This is the body that bridges a turnstile's two columns and houses its mechanism; we need 400 a year. Measure from the cabinet's middle plane, lane side positive, and from the floor. The columns are 280 mm wide and their inner faces stand 900 mm apart, each with a 230 mm opening between flanges 1.2 mm thick and a panel just behind. The lid rests on top at 927 mm. Its two hinges take 6.4 mm rivets in the back, in pairs 36 mm apart, centred 300 mm either side of mid-length and at 909 mm. A 192 mm rotor disc turns on an axis 50° from horizontal, through the point 59 mm out and 792 mm up, with its arms hanging below. An equipment tray 200 mm tall goes on the back wall. A person on the arm puts 785 N on the rotor, 391 mm out from the middle plane. Two bulkheads inside spread that load.

The rotor's face has to be square to its axis, so the underside slopes at 40°. An open trough gives that face, both walls and the floor from one blank with five folds, and the mechanism drops in from above. It is 304 sheet, laser-cut and brushed after welding, 1.52 mm thick because 785 N at 391 mm twists it with 307 N·m.

The floor is at 690 mm, which gives the back wall 237 mm for the tray. From 62 mm behind the middle plane the slope climbs to about 860 mm at the lane wall. Rims 14 mm wide turn in at the top, stiffen the edges and carry the lid.

The rotor's hole is 197 mm, 2.5 mm clear all round. It comes within 6 mm of the upper fold, so that strip must be watched for distortion in bending. The ends are notched: a tongue passes between each column's flanges to meet the panel, while the rest butts on the flanges.

CAD program (OpenSCAD, mm):

```openscad
// Beam.

$fn = 96;

WIDTH = 280;
HEIGHT = 990;
HALF = WIDTH / 2;
SHEET = 1.21; // 18 gauge
BEAM_T = 1.52; // 16 gauge
BEND_R = 1.6;
SPAN = 450; // from the middle to a column's inner face
SEAM_X = 115;
SEAM_Z = 927;
BEAM_Z = 690;
RIM = 14;
HINGE_Y = 300;
HINGE_PITCH = 36;
HINGE_HOLE = 6.6;
SLOPE = 40; // of the underside's sloping face, and of the rotor's shaft from upright
ARM_Z = 815;
APEX_X = 40;
APEX_DEPTH = 30; // the arms' axes meet this far behind the face
HUB_HOLE = 197;
eps = 0.01;

function polar(r, angle) = [r * cos(angle), r * sin(angle)];

OUT = polar(1, SLOPE);
MECH = [APEX_X + APEX_DEPTH * OUT[1], 0, ARM_Z - APEX_DEPTH * OUT[0]];

function slope_x(z) = MECH[0] + (z - MECH[2]) / tan(SLOPE);
function slope_z(x) = MECH[2] + (x - MECH[0]) * tan(SLOPE);

// x along the sloping face, z square to it
module on_mech() {
    translate(MECH) rotate([0, -SLOPE, 0]) children();
}

module section() {
    polygon([
        [-HALF, SEAM_Z],
        [-HALF, BEAM_Z],
        [slope_x(BEAM_Z), BEAM_Z],
        [HALF, slope_z(HALF)],
        [HALF, SEAM_Z]
    ]);
}

module beam() {
    rotate([90, 0, 0])
        linear_extrude(2 * (SPAN + SHEET), center = true)
            difference() {
                offset(r = BEND_R + BEAM_T) offset(delta = -BEND_R - BEAM_T) section();
                offset(r = BEND_R) offset(delta = -BEND_R - BEAM_T) section();
            }
}

// open top, between the rims
module opening() {
    translate([0, 0, SEAM_Z])
        cube([WIDTH - 2 * RIM, 2 * (SPAN + 2 * SHEET), 4 * BEAM_T], center = true);
}

// notches for the columns' flanges
module notches() {
    for (y = [-SPAN - SHEET, SPAN + SHEET]) {
        // back
        translate([1 - SEAM_X - WIDTH / 2, y, BEAM_Z])
            cube([WIDTH, 2 * SHEET, HEIGHT], center = true);
        // front
        on_mech()
            translate([(SEAM_X - 1 - MECH[0]) / OUT[0], y - SHEET, -HEIGHT / 2])
                cube([WIDTH, 2 * SHEET, HEIGHT]);
    }
}

module hub() {
    on_mech() cylinder(h = 4 * BEAM_T, d = HUB_HOLE, center = true, $fn = 360);
}

module hinge_holes() {
    for (s = [-1, 1], y = [-HINGE_PITCH / 2, HINGE_PITCH / 2])
        translate([-HALF - eps, s * HINGE_Y + y, SEAM_Z - HINGE_PITCH / 2])
            rotate([0, 90, 0])
                cylinder(h = BEAM_T + 2 * eps, d = HINGE_HOLE);
}

difference() {
    beam();
    opening();
    notches();
    hub();
    hinge_holes();
}
```
